This cover encloses a robot's electronics on a flat deck. Positions are in mm from its centre on the deck: x rearward, y to the right, z up.

- Contents fill 200 x 138, with leads looping up to z = 66. Board edges lie at z = 14.
- A battery, 78 x 38, stands at (-33, -48), with straps 1.5 thick round it. Keep it off the boards; it lifts out upward.
- M3 screws come up through the deck at (± 91.9, ± 58.9).
- Lid: 213.2 x 147.2, corner radius 28.6, 1.2 thick, ribs 12 deep, one of them across at x = 0. It opens without tools, and has a 5 x 2 magnet above each screw, flush in a boss 10 across and 2.8 deep.
- Motor leads leave at both ends and get pulled in handling.
- A snap-in switch, cut-out 28.5 x 22, sits in the right side at x = -41, clear of moving legs.
- Room: 200 wide, 115 high, and to x = 114 at the rear.

Two a year, indoors.

At two a year a deep box with this many details is a print, and indoors PLA will do. It stands 94 mm high and 220 x 154 mm at the top, narrowing by 6 mm a side to the deck. The deck is its floor. Walls are 1.4 mm.

Near the top the wall thickens at 40° from upright into a ledge for the lid, so the ledge prints without support. Each corner has a post below, for a threaded insert, and a sloping corbel above, for a magnet. A finger slot, 32 x 24 mm, in the right wall lets the lid be pushed up from inside.

Each end has an oval port, 58 x 26 mm. Three lugs inside the ports take cable ties, so a pull on a lead stops there and not at a board. A wall 24 mm high closes the battery in against the left side and stands 10 mm above the boards' edges. The ports and lugs need support in the print.

The part in CadQuery (millimetres):

```python
"""Box. Open below: the deck is its floor. At the top the wall thickens at 40 degrees from upright into the ledge on which the lid lies."""

import math
import cadquery as cq

BOX_X, BOX_L, BOX_W, BOX_H, BOX_R, BOX_WALL = 41, 220, 154, 94, 32, 1.4  # length, width and radius at the top
BOX_TAPER = 6  # a side, narrower at the deck
BOX_LEAN = math.degrees(math.atan(BOX_TAPER / BOX_H))
BOX_RIM, BOX_LEDGE, BOX_EDGE_R = 3, 2, 2
PORT_W, PORT_H, PORT_Z = 58, 26, 37  # oval cable opening in each end
TIE_D = 8
TIE_T = 1
LUG_L, LUG_H, LUG_END = 7, 3, 1.5  # lugs inside the ports, to which the motors' leads are tied
LID_T = 1.2
LID_SUNK = 0.4
LID_BOSS_H = 2.8
FINGER_SLOT, FINGER_SLOT_DOWN = (32, 24), 18  # in the right-hand wall: a finger has 18 under the middle rib, and lifts the lid by it
POST_D, POST_H, CORBEL_L = 10, 14, 45  # in each corner a boss for an insert below, and a corbel for a magnet above
POST_OFF = (BOX_R - BOX_TAPER - BOX_WALL - POST_D / 2) * math.sqrt(0.5)
POST_PITCH = (BOX_L - 2 * BOX_R + 2 * POST_OFF, BOX_W - 2 * BOX_R + 2 * POST_OFF)
LID_Z = BOX_H - LID_SUNK - LID_T
MAGNET_D, MAGNET_H, MAGNET_PLAY = 5, 2, 0.2
INSERT_D, INSERT_L = 4, 6
SWITCH_X, SWITCH_Z = -BOX_X, 62  # main switch in the right-hand wall, midway between the axles and outside the open legs' circles
SWITCH_CUT = (28.5, 22)
BATTERY, BATTERY_AT = (78, 38, 40), (8, -48)  # size, and place from the deck's middle, which lies BOX_X ahead of the box's; along the left wall, with nothing over it: it lifts straight out to be charged
BAY_H, BAY_PLAY = 24, (2, 0.7)  # a wall of the box parts the pack and its straps from the boards' edges
STRAP_T = 1.5


def grid(pitch, centre=(0, 0)):
    return [(centre[0] + i * pitch[0] / 2, centre[1] + j * pitch[1] / 2) for i in (-1, 1) for j in (-1, 1)]


def rounded_rect(length, width, radius, centre=(0, 0, 0)):
    return cq.Workplane("XY", origin=centre).rect(length - 2 * radius, width - 2 * radius).offset2D(radius)


def box_outline(z, inset):
    return rounded_rect(BOX_L - 2 * inset, BOX_W - 2 * inset, BOX_R - inset, (0, 0, z))


def box_inset(z):
    return BOX_TAPER * (1 - z / BOX_H)


def box_body(*levels):
    """The solid through outlines given as (height, inset)."""
    return cq.Workplane(obj=cq.Solid.makeLoft([box_outline(z, inset).val() for z, inset in levels], True))


def tie_places():
    """On the wall at the foot of the front port, and at the left and right ends of the rear one: z points into the box."""
    off = TIE_D / 2 - LUG_H
    spots = [(-1, 0, PORT_Z - PORT_H / 2 + off), *((1, -side * (PORT_W / 2 - off), PORT_Z) for side in (1, -1))]
    return [cq.Plane((end * (BOX_L / 2 - box_inset(z) - BOX_WALL), y, z), (0, 1, 0), (-end, 0, 0)) for end, y, z in spots]


throat, post_top, slope_top = BOX_RIM + BOX_LEDGE, LID_Z - LID_BOSS_H, LID_Z - LID_BOSS_H - 1
slope_foot = slope_top - (throat - BOX_WALL)

room = box_body((0, BOX_TAPER + BOX_WALL), (slope_foot, box_inset(slope_foot) + BOX_WALL), (slope_top, throat), (LID_Z, throat))
room = room.union(box_outline(LID_Z, BOX_RIM).extrude(BOX_H - LID_Z))
for x, y in grid(POST_PITCH):
    out = cq.Vector(math.copysign(1, x), math.copysign(1, y), 0)
    post = cq.Workplane("XY", origin=(x + out.x * POST_D, y + out.y * POST_D, 0)).slot2D(
        2 * POST_D * math.sqrt(2) + POST_D, POST_D, 45 * out.x * out.y
    )
    corbel = cq.Solid.extrudeLinear(
        post.val().moved(cq.Location(cq.Vector(0, 0, post_top))), [], (out - cq.Vector(0, 0, 3)).normalized() * CORBEL_L
    )
    room = room.cut(post.extrude(POST_H)).cut(cq.Workplane(obj=corbel))

# the battery's bay runs out to the left wall
bay_at = (BATTERY_AT[0] - BOX_X, BATTERY_AT[1] + BATTERY[1] / 2 + STRAP_T + BAY_PLAY[1] - BOX_W / 2, 0)
bay = (
    rounded_rect(BATTERY[0] + 2 * (BAY_PLAY[0] + BOX_WALL), BOX_W + 2 * BOX_WALL, BAY_PLAY[0] + BOX_WALL, bay_at)
    .extrude(BAY_H)
    .cut(rounded_rect(BATTERY[0] + 2 * BAY_PLAY[0], BOX_W, BAY_PLAY[0], bay_at).extrude(BAY_H))
)
room = room.cut(bay)

box = box_body((0, BOX_TAPER), (BOX_H, 0)).faces(">Z").edges().fillet(BOX_EDGE_R).cut(room)

pocket = (
    cq.Workplane("XZ")
    .polyline([
        (0, 0),
        (INSERT_D / 2, 0),
        (INSERT_D / 2, INSERT_L + 2),
        (0, INSERT_L + 2 + INSERT_D),  # a pointed roof prints without support
    ])
    .close()
    .revolve()
)
for x, y in grid(POST_PITCH):
    box = box.cut(pocket.translate((x, y, 0)))
box = box.cut(
    cq.Workplane("XY", origin=(0, 0, post_top))
    .pushPoints(grid(POST_PITCH))
    .circle((MAGNET_D + MAGNET_PLAY) / 2)
    .extrude(-MAGNET_H)
)

for place in tie_places():
    box = box.union(cq.Workplane(place).workplane(offset=-BOX_WALL / 2).circle(TIE_D / 2).extrude(LUG_L + BOX_WALL / 2))
    box = box.union(cq.Workplane(place).workplane(offset=LUG_L).circle(TIE_D / 2 + TIE_T).extrude(LUG_END))

box = box.cut(cq.Workplane("YZ", origin=(0, 0, PORT_Z)).slot2D(PORT_W, PORT_H).extrude(BOX_L, both=True))
box = box.cut(
    cq.Workplane("XY")
    .box(*SWITCH_CUT, 4 * BOX_WALL)
    .rotate((0, 0, 0), (1, 0, 0), -90 - BOX_LEAN)
    .translate((SWITCH_X, BOX_W / 2 - box_inset(SWITCH_Z), SWITCH_Z))
)
box = box.cut(cq.Workplane("XZ", origin=(0, 0, LID_Z - FINGER_SLOT_DOWN)).slot2D(*FINGER_SLOT).extrude(-BOX_W))

result = box
```
